A poppet shuts the wrist-side oil coupling of a robot tool changer flush with its face, and opens when a fixed stem 6.95 mm across pushes it back 6.8 mm. From that face, the coupling's hole is 9 mm in diameter for 2.5 mm and then widens at 45° to 14 mm; a guide with a 4 mm hole runs from 14 to 26.5 mm back, and a spring 10.5 mm outside and 8.5 mm inside diameter pushes forward from 23.5 mm back, at 1.7 N/mm and with 18.5 mm of length when shut. It must not drip when apart, should hold 80 bar from behind if a line is left on, and has to last 300,000 changes at -20 to 60 °C; make 1,200 a year.

Sealing and stopping are kept apart here. An O-ring in the 8.95 mm head seals in the straight part of the hole. Its groove, 7.4 mm in diameter and 1.1 to 2.4 mm behind the face, gives a 1 mm cord 20% squeeze.

A 45° shoulder from 10 to 11 mm diameter meets the coupling's cone and stops the head flush. With 80 bar behind it, the poppet is pushed forward with 64 mm² x 8 N/mm² = 0.5 kN. The shoulder takes that on 16.5 mm², at about 31 MPa, so the O-ring doesn't have to stop the head.

The back of the 11 mm flange takes the spring. A 3.9 mm rod runs to 19 mm behind the face, so 5 mm of it is in the guide when shut and 11.8 mm when open, and it still doesn't come out of the back.

It is round throughout, so it is turned in one piece from stainless 303, which cuts cleanly and doesn't rust.

The model, in build123d:

```python
"""Poppet."""

from collections import namedtuple
from build123d import *

Groove = namedtuple("Groove", "d top width")
PLAY = 0.05
VALVE_D = 9
VALVE_HEAD = 3
STEM_D = 4
VALVE_GROOVE = Groove(7.4, -1.1, 1.3)
POPPET_D = 11
POPPET_HEAD = 5
POPPET_L = 19


def turned(profile):
    """A solid of revolution about z, from (diameter, z) corners."""
    with BuildPart() as part:
        with BuildSketch(Plane.XZ):
            Polygon(*[(d / 2, z) for d, z in profile], align=None)
        revolve(axis=Axis.Z)
    return part.part


def groove(size, from_d):
    low = size.top - size.width
    add(turned([(size.d, size.top), (from_d, size.top), (from_d, low), (size.d, low)]), mode=Mode.SUBTRACT)


def bar(outline):
    """An outline from top to bottom, closed along the axis."""
    return turned([(0, outline[0][1]), *outline, (0, outline[-1][1])])


POPPET_OUTLINE = [(VALVE_D - PLAY - 0.6, 0), (VALVE_D - PLAY, -0.3), (VALVE_D - PLAY, -VALVE_HEAD), (POPPET_D - 1, -VALVE_HEAD),
                  (POPPET_D, -VALVE_HEAD - 0.5), (POPPET_D, -POPPET_HEAD), (STEM_D - 2 * PLAY, -POPPET_HEAD), (STEM_D - 2 * PLAY, -POPPET_L)]

with BuildPart() as part:
    add(bar(POPPET_OUTLINE))
    groove(VALVE_GROOVE, VALVE_D)

result = part.part
```
